Two of these rails hold up the ends of a robot's rising deck. Each lies along the robot on a carriage plate and sticks out at both ends.

Datum is the middle of the rail on the carriage's top face. The carriage has M8 threads at 271 mm either way along the rail, and its edge is at 296 mm. It bears the rail only on two tabs, each 50 mm long and ending at that edge. A cross bar lies on each rail end, its middle at 435 mm, and is screwed down with one M6 at 451 mm. A turning plate passes 34 mm above the carriage, and a gear ring turns 27 mm to one side of the rail's middle line. Slots in the cover leave 42 mm of width and 472 mm each way.

If a 1,000 kg load is set down on the deck by mistake, each rail end bears 2.45 kN. The robot works indoors. We make 600 rails a year.

The rail is a cantilever at both ends, with 34 mm of height to live in. I take 30 mm square bar in 6061-T6, sawn to 930 mm, drilled and tapped. That leaves 4 mm under the turning plate and 12 mm beside the gear ring.

The weakest section is at the M8 screw, where a 9 mm hole leaves 21 mm of width, or 3,150 mm³. The mistaken load bends it with 2,450 x 164 mm = 402 Nm, so the stress is 128 MPa, about half of what the alloy bears before it yields.

The M8 holes go right through, for screws from above. The M6 threads are blind, 18 mm deep, from the same face.

CAD program (build123d, mm):

```python
"""Deck rail. Bears its share of a 1,000 kg load set down on the deck by mistake at 128 MPa."""

from build123d import *

CARRIAGE = (592, 400)
RAIL = (930, 30, 30)
RAIL_TAB = 50
RAIL_SCREW_X = (CARRIAGE[0] - RAIL_TAB) / 2
BAR_SCREW_X = 451
PITCH = {3: 0.5, 4: 0.7, 5: 0.8, 6: 1, 8: 1.25, 10: 1.5, 12: 1.75}
CLEAR = {3: 3.4, 4: 4.5, 5: 5.5, 6: 6.6, 8: 9, 10: 11}
X, Y, Z = Vector(1, 0, 0), Vector(0, 1, 0), Vector(0, 0, 1)
ON = (Align.CENTER, Align.CENTER, Align.MIN)
UNDER = (Align.CENTER, Align.CENTER, Align.MAX)


def facing(point, way, x=None):
    """A place whose z points the given way."""
    return Location(Plane(point, x_dir=x or (Y if abs(way.X) > 0.9 else X), z_dir=way))


def up(points, z=0):
    return [Pos(x, y, z) for x, y in points]


def down(points, z=0):
    return [facing((x, y, z), -Z) for x, y in points]


def bore(places, d, depth, lead_in=0):
    """Round holes under the places, with a chamfer at the mouth if asked."""
    with Locations(*places):
        Cylinder(d / 2, depth, align=UNDER, mode=Mode.SUBTRACT)
        if lead_in:
            Cone(d / 2, d / 2 + lead_in, lead_in, align=UNDER, mode=Mode.SUBTRACT)


def tapped(places, m, depth):
    """Blind threads; the core hole runs on for three pitches."""
    bore(places, m, depth)
    bore(places, round(m - PITCH[m], 1), depth + 3 * PITCH[m])


RAIL_HOLES = {8: [(-RAIL_SCREW_X, 0), (RAIL_SCREW_X, 0)], 6: [(-BAR_SCREW_X, 0), (BAR_SCREW_X, 0)]}

with BuildPart() as part:
    Box(*RAIL, align=ON)
    bore(down(RAIL_HOLES[8]), CLEAR[8], RAIL[2])
    tapped(up(RAIL_HOLES[6], RAIL[2]), 6, 18)

result = part.part
```
